Close the gear end of a micro servo and carry it in its frame. Datum: middle of the servo's underside, z up, y toward the lead. The case below ends at z 17.5 with a spigot 10.04 wide and 0.5 high. The frame's front face lies there too: opening 23.5 x 12.7, 2 mm screws at 28 centres. Gears up to Ø9.7 turn about y 5.4 and -0.45 to z 22; above run the Ø9.2 output wheel and Ø3.6 teeth, to z 26.75. Guide the Ø5.4 output below z 28.8 and stop its lug (R4.7, 48° wide, z 26.65 to 27.65, on a Ø6.4 collar of the same height, toward +y at centre) at ±96° under 0.157 N m. Seat the Ø1 pin ending at y -0.45, z 27.9. Keep the motor pinion (y -6.05, top z 18.2) from creeping off. Four 1.2 mm screws reach z 21.1 at x ±4.45, y ±9.9. A 9 x 5.5 label, 0.1 thick, lies sunk in the top at y -7.2. 300,000 a year.

One ABS moulding does all of this, parted at the underside of the ears so that the outside and the gear room both draw along z.

The gears step inward as they rise, and so does the cover: a box to z 24.6, then a Ø11.8 tower over the output wheel and a small lobe over the pin. Walls are about 1 mm.

The roof is 1.0 thick and its 5.48 bore is the output bearing. Two blocks hang from it beside the bore. The lug meets them over 1.4 x 0.8 mm, and 0.157 N m at 4 mm radius is 39 N, or 35 MPa. That is high for ABS, but there is little room for longer faces.

The pin sits in a blind 1.02 seat in the lobe. A tapered post ends 0.55 above the motor pinion. The screws cut into 0.95 pilots, 4.5 deep, in corner posts. The ears are 2.5 thick with 2.3 holes, slotted to the tips.

The model, in build123d:

```python
"""Top cover."""

from math import cos, radians, sin, tan
from build123d import *

WIDTH = 12.1
LENGTH = 23.0  # passes the 23.5 x 12.7 panel opening of the 9 g class
TOP_LENGTH = 22.9
CORNER_R = 0.7
EDGE_R = 0.25
FOOT_BLEND = 0.12  # where the ears and the tower meet the gear box
SEAM_HIGH = 17.5
DECK = 24.6
TOWER_TOP = 28.8
COVER_DRAFT = 1.0
CASE_DRAFT = 0.5
EAR_SPAN = 32.5
EAR_T = 2.5
EAR_EDGE_R = 0.15
EAR_PITCH = 28.0  # mounting holes of the 9 g class, for 2 mm screws
EAR_HOLE = 2.3
EAR_SLOT = 1.2
TOWER_D = 11.8
LOBE_D, LOBE_Y = 5.7, -0.6
LOBE_BLEND = 0.3
PIP_D, PIP_H = 1.5, 0.15
RECESS_W, RECESS_L, RECESS_DEPTH, RECESS_R = 9.5, 5.9, 0.15, 0.3
LABEL_Y = -7.2
WALL = 0.98
END_WALL = 1.1  # of both covers
ROOF_T = 1.0
INSIDE_R, ROOT_R = 0.35, 0.2  # upright corners, and where a wall meets a floor
SMALL_LEAD_IN = 0.15
DECK_T = 1.25
CEILING = DECK - DECK_T
ROOF = TOWER_TOP - ROOF_T
TOWER_ROOM_D, LOBE_ROOM_D = TOWER_D - 2 * WALL, 3.9  # round the output's wheel and its pinion
GEAR_DECK = 16.75
SCREW_X, SCREW_Y = 8.9, 19.8  # centres
PILOT_D, PILOT_DEPTH = 0.95, 4.5
POST_R = 1.55
CENTRES, MOTOR_CENTRES = 5.85, 5.6  # held to 0.02
PIN_PLAY = 0.02  # of the centre pin in its two seats
END_PLAY, SEAT_PLAY = 0.1, 0.05  # over the stack on the pin, and under each gear
OUTPUT_Y = 5.4
PIN_Y = OUTPUT_Y - CENTRES
MOTOR_Y = PIN_Y - MOTOR_CENTRES
THRUST_H = 0.25
FACES = [0.9, 1.3, 1.8, 4.35]  # of the wheels
WHEEL_GAPS = [0.4, 0.5, 0.35]  # between wheels that overlap: 0.18 or more is left at the end of their float
LEVELS = [GEAR_DECK + THRUST_H + SEAT_PLAY + sum(FACES[:i] + WHEEL_GAPS[:i]) for i in range(4)]
WHEEL_TOP = LEVELS[3] + FACES[3]
PIN_BOSS = WHEEL_TOP + 2 * END_PLAY
PIN_D = 1.0
PIN_FLOAT = 0.1
PIN_TOP = ROOF + END_PLAY
PINION_L = 1.4
PINION_Z = LEVELS[0] - (PINION_L - FACES[0]) / 2
KEEPER_D, KEEPER_Y = 1.8, MOTOR_Y - 0.4  # post over the motor pinion
KEEPER_GAP = 0.55  # clears the gate scar on the pinion's upper face
SPLINE_D = 5.4
JOURNAL_PLAY = 0.08  # a greased plain bearing in the cover, at about 100 rpm
COLLAR_D = 6.4
TRAVEL = 90.0  # to each side
OVERTRAVEL = 6.0  # to the stops
LUG_ANGLE = 48.0
STOP_ANGLE = 26.0
ON_BASE = (Align.CENTER, Align.CENTER, Align.MIN)


def level(z):
    return Plane.XY.offset(z)


def downward(z):
    return Plane((0, 0, z), x_dir=(1, 0, 0), z_dir=(0, 0, -1))


def polar(r, angle):
    return r * cos(angle), r * sin(angle)


def rims(part, z, r):
    """The round edges of radius r at height z."""
    return [e for e in part.edges().filter_by(GeomType.CIRCLE) if abs(e.arc_center.Z - z) < 1e-4 and abs(e.radius - r) < 0.01]


def drafted(outline, start, end, angle, end_r=0):
    """A prism on each face of the outline, from height start to height end, narrowing by the draft angle on the way."""
    plane = level(start) if end > start else downward(start)
    prisms = []
    for face in outline.faces():
        with BuildPart() as prism:
            extrude(level(start) * face, amount=abs(end - start), dir=plane.z_dir)
            draft([f for f in prism.faces() if abs(f.normal_at().Z) < 0.5], plane, angle)
            if end_r:
                fillet(prism.edges().group_by(Axis.Z)[-1 if end > start else 0], end_r)
        prisms.append(prism.part)
    return prisms


def corner_posts(radius):
    """Four posts round the case screws, each running out into its corner."""
    with BuildSketch() as posts:
        with GridLocations(SCREW_X + 2 * radius, SCREW_Y + 2 * radius, 2, 2):
            RectangleRounded(4 * radius, 4 * radius, radius)
    return posts.sketch


def room(width, length, post_r):
    """The inside of a shell, between its walls and its screw posts."""
    posts = corner_posts(post_r)
    with BuildSketch() as inside:
        Rectangle(width, length)
        add(posts, mode=Mode.SUBTRACT)
        fillet([v for v in inside.vertices() if abs(v.X) > width / 2 - 1e-4 or abs(v.Y) > length / 2 - 1e-4], INSIDE_R)
    return inside.sketch


def gear_room(play):
    """The inside of the top cover: square at the motor end, and round behind the output."""
    half = WIDTH / 2 - WALL - play
    square = room(2 * half, TOP_LENGTH - 2 * (END_WALL + play), POST_R + play)
    with BuildSketch() as inside:
        add(square)
        with Locations(Location((0, OUTPUT_Y), -90)):
            Rectangle(LENGTH, WIDTH, align=(Align.MAX, Align.CENTER), mode=Mode.SUBTRACT)
            Circle(half)
    return inside.sketch


def sector(inner, outer, start, end):
    """Part of a ring, between two angles from +x."""
    a, b = radians(start), radians(end)
    with BuildSketch() as ring:
        with BuildLine():
            ThreePointArc(polar(outer, a), polar(outer, (a + b) / 2), polar(outer, b))
            Line(polar(outer, b), polar(inner, b))
            ThreePointArc(polar(inner, b), polar(inner, (a + b) / 2), polar(inner, a))
            Line(polar(inner, a), polar(outer, a))
        make_face()
    return ring.sketch


inside = gear_room(0)
stop_from = TRAVEL + OVERTRAVEL + LUG_ANGLE / 2
stop_inner, stop_outer = COLLAR_D / 2 + END_PLAY, (TOWER_D - WALL) / 2
stops = [sector(stop_inner, stop_outer, a, a + STOP_ANGLE) for a in (90 + stop_from, 90 - stop_from - STOP_ANGLE)]
bore_r = (SPLINE_D + JOURNAL_PLAY) / 2
with BuildPart() as cover:
    # Ears and gear box
    with BuildSketch(level(SEAM_HIGH)):
        RectangleRounded(WIDTH, EAR_SPAN, CORNER_R)
    extrude(amount=EAR_T, taper=COVER_DRAFT)
    fillet(cover.edges().group_by(Axis.Z)[-1], EAR_EDGE_R)
    with BuildSketch(level(SEAM_HIGH)):
        RectangleRounded(WIDTH, TOP_LENGTH, CORNER_R)
    extrude(amount=DECK - SEAM_HIGH, taper=COVER_DRAFT)
    fillet(cover.edges().group_by(Axis.Z)[-1], EDGE_R)
    with BuildSketch(Plane.YZ.shift_origin((0, 0, SEAM_HIGH + EAR_T))) as roots:
        lean = tan(radians(COVER_DRAFT))
        root = TOP_LENGTH / 2 - EAR_T * lean
        end = [(root + WALL, -WALL), (root + WALL, 0), (root, 0), (root - WALL * lean, WALL)]
        Polygon(*end, *((-y, z) for y, z in reversed(end)), align=None)
        fillet([v for v in roots.vertices() if abs(abs(v.X) - root) < 1e-4], FOOT_BLEND)
    extrude(amount=WIDTH / 2 - CORNER_R, both=True)
    # Tower and lobe
    with BuildSketch(mode=Mode.PRIVATE) as tower:
        with Locations(Location((0, OUTPUT_Y), -90)):
            Circle(TOWER_D / 2)
        with Locations(Location((0, LOBE_Y), 90)):
            Circle(LOBE_D / 2)
        fillet(tower.vertices(), LOBE_BLEND)
    add(drafted(tower.sketch, DECK - 2 * EDGE_R, TOWER_TOP, COVER_DRAFT))
    fillet(cover.edges().group_by(Axis.Z)[-1], EDGE_R)
    fillet([e for e in cover.edges() if (e.center() - (0, LOBE_Y - LOBE_D / 2, DECK)).length < WALL], FOOT_BLEND)
    with BuildSketch(Plane.YZ):
        with BuildLine():
            ThreePointArc((LOBE_Y, TOWER_TOP + PIP_H), (LOBE_Y + PIP_D / 4, TOWER_TOP + 0.75 * PIP_H), (LOBE_Y + PIP_D / 2, TOWER_TOP))
            Polyline((LOBE_Y + PIP_D / 2, TOWER_TOP), (LOBE_Y, TOWER_TOP), (LOBE_Y, TOWER_TOP + PIP_H))
        make_face()
    revolve(axis=Axis((0, LOBE_Y, 0), (0, 0, 1)))
    # Label recess
    with BuildSketch(level(DECK - RECESS_DEPTH)):
        with Locations((0, LABEL_Y)):
            RectangleRounded(RECESS_W, RECESS_L, RECESS_R)
    extrude(amount=RECESS_DEPTH, mode=Mode.SUBTRACT)
    # Mounting holes, slotted to the tips
    with BuildSketch(level(SEAM_HIGH)):
        with GridLocations(0, EAR_PITCH, 1, 2):
            Circle(EAR_HOLE / 2)
        with GridLocations(0, EAR_SPAN, 1, 2):
            Rectangle(EAR_SLOT, EAR_SPAN - EAR_PITCH)
    extrude(amount=EAR_T, mode=Mode.SUBTRACT)
    # Room for the gears
    add(drafted(inside, SEAM_HIGH, CEILING, COVER_DRAFT, ROOT_R), mode=Mode.SUBTRACT)
    for y, d, top, end_r in ((OUTPUT_Y, TOWER_ROOM_D, ROOF, ROOT_R), (PIN_Y, LOBE_ROOM_D, PIN_BOSS, 0)):
        with BuildSketch(mode=Mode.PRIVATE) as bore:
            with Locations((0, y)):
                Circle(d / 2)
        add(drafted(bore.sketch, CEILING - 2 * ROOT_R, top, CASE_DRAFT, end_r), mode=Mode.SUBTRACT)
    # Seat of the centre pin and the two end stops
    with Locations((0, PIN_Y, PIN_BOSS)):
        Cylinder(LOBE_ROOM_D / 2 + SMALL_LEAD_IN, ROOF - PIN_BOSS, align=ON_BASE)
        Cylinder((PIN_D + PIN_PLAY) / 2, PIN_TOP + PIN_FLOAT - PIN_BOSS, align=ON_BASE, mode=Mode.SUBTRACT)
    chamfer(rims(cover, PIN_BOSS, (PIN_D + PIN_PLAY) / 2), SMALL_LEAD_IN)
    for stop in stops:
        extrude(Pos(0, OUTPUT_Y, PIN_BOSS) * stop, amount=ROOF - PIN_BOSS, dir=(0, 0, 1))
    # A post keeps the motor pinion from creeping off its shaft
    with BuildSketch(downward(CEILING)):
        with Locations((0, -KEEPER_Y)):
            Circle(KEEPER_D / 2)
    extrude(amount=CEILING - PINION_Z - PINION_L - KEEPER_GAP, taper=3 * COVER_DRAFT)
    # Output bearing
    with Locations((0, OUTPUT_Y, ROOF)):
        Cylinder(bore_r, ROOF_T, align=ON_BASE, mode=Mode.SUBTRACT)
    chamfer(rims(cover, ROOF, bore_r), SMALL_LEAD_IN)
    # Pilots of the case screws
    with Locations((0, 0, SEAM_HIGH)), GridLocations(SCREW_X, SCREW_Y, 2, 2):
        Cylinder(PILOT_D / 2, PILOT_DEPTH, align=ON_BASE, mode=Mode.SUBTRACT)
    chamfer(rims(cover, SEAM_HIGH, PILOT_D / 2), SMALL_LEAD_IN)

result = cover.part
```
